- Bearing and friction washer for the upright pivots of a monitor arm; one goes into each end of a round hub.
- Datum: the hub's end face.
- Hub: 30 mm long, 30 mm outside, 24 mm bore, steel or aluminium.
- Bolt: plain 8 mm shank.
- A fork's ear lies 1.5 mm outside the datum once the bolt is tight. Ear and hub end each carry 0.08 mm of powder, which needs room in that gap.
- The bolt squeezes the stack with about 1.5 kN. The joint must turn smoothly and hold its place without grease.
- Worst load: a 34.8 N m tilting moment on the hub, shared by its two bushes.
- It must stay in the hub while the arm is put together.
- 480,000 a year.

At this number one moulded piece should do both jobs. Acetal slides dry on steel and wears slowly.

The flange is the friction washer: 28 mm across and 1.3 mm thick, which leaves 0.2 mm of the gap for the powder. The plug is 11 mm long, so two fit in the hub with their middles 19 mm apart. The moment becomes 34.8 / 0.019 = 1.8 kN on each, about 20 MPa over 8.2 x 11 mm. The moulding draft in the bore shifts that towards the flange, so the peak is to be tested.

Between an 8.2 mm bore and a 24 mm plug, solid plastic would sink as it cools. Eight 3.8 mm holes, cored from the inner end, leave walls of about 2 mm.

A short land, 0.08 mm oversize, centres the plug. Eight small ribs crush as it is pressed in and take up the scatter of the bore.

The part in FreeCAD (millimetres):

```python
"""Bush."""

import FreeCAD as App
import Part
from FreeCAD import Vector
from math import radians, tan

SEAT_DRAFT = 0.6
M8_RUN = 8.2
LEAD = 0.5  # lead-in of the plug, on the radius
PRESS = 0.08  # interference of the plug's land, on the diameter
CRUSH_RIBS, CRUSH_R = 8, 0.5  # the plug's ribs, which take up the scatter
CAP_CRUSH = 0.2
TUBE = 30
BOSS_WALL = 3
BOSS_BORE = TUBE - 2 * BOSS_WALL
FLANGE_D, FLANGE_T, BUSH_L = 28, 1.3, 11  # a bush's flange is the pivot's friction washer
BUSH_LAND, BUSH_CORE_D, BUSH_CORE_PCD = 3, 3.8, 16

Z_AXIS = Vector(0, 0, 1)


def polar_array(shape, start, count):
    return [shape.rotated(Vector(0, 0, 0), Z_AXIS, start + i * 360 / count) for i in range(count)]


def crush_ribs(bore, length, crush):  # below z = 0; they lean inward, as a lead-in
    center = Vector(bore / 2 + crush - CRUSH_R, 0, 0)
    section = Part.Face(Part.Wire(Part.makeCircle(CRUSH_R, center, Z_AXIS)))
    rib = section.extrude(Vector(-crush, 0, -length).normalize() * (length - 0.5))
    return polar_array(rib, 0, CRUSH_RIBS)


bore, seat, taper = M8_RUN / 2, (BOSS_BORE + PRESS) / 2, BUSH_L * tan(radians(SEAT_DRAFT))
points = [
    Vector(bore, 0, FLANGE_T),
    Vector(bore + taper, 0, -BUSH_L),
    Vector(seat - LEAD, 0, -BUSH_L),
    Vector(seat, 0, -BUSH_LAND),
    Vector(seat, 0, 0),
    Vector(FLANGE_D / 2, 0, 0),
    Vector(FLANGE_D / 2, 0, FLANGE_T),
]
profile = Part.Face(Part.makePolygon(points + points[:1]))
bush = profile.revolve(Vector(0, 0, 0), Z_AXIS, 360)

core = Part.makeCone(
    BUSH_CORE_D / 2, BUSH_CORE_D / 2 - taper, BUSH_L, Vector(BUSH_CORE_PCD / 2, 0, -BUSH_L)
)
top_edges = [e for e in core.Edges if e.BoundBox.ZMin > -BUSH_L / 2]
core = core.makeFillet(BUSH_CORE_D / 4, top_edges)
cores = polar_array(core, 180 / CRUSH_RIBS, CRUSH_RIBS)

bush = bush.cut(cores).fuse(crush_ribs(BOSS_BORE, BUSH_L - 2 * LEAD, CAP_CRUSH)).removeSplitter()

result = bush
Part.show(result)
```
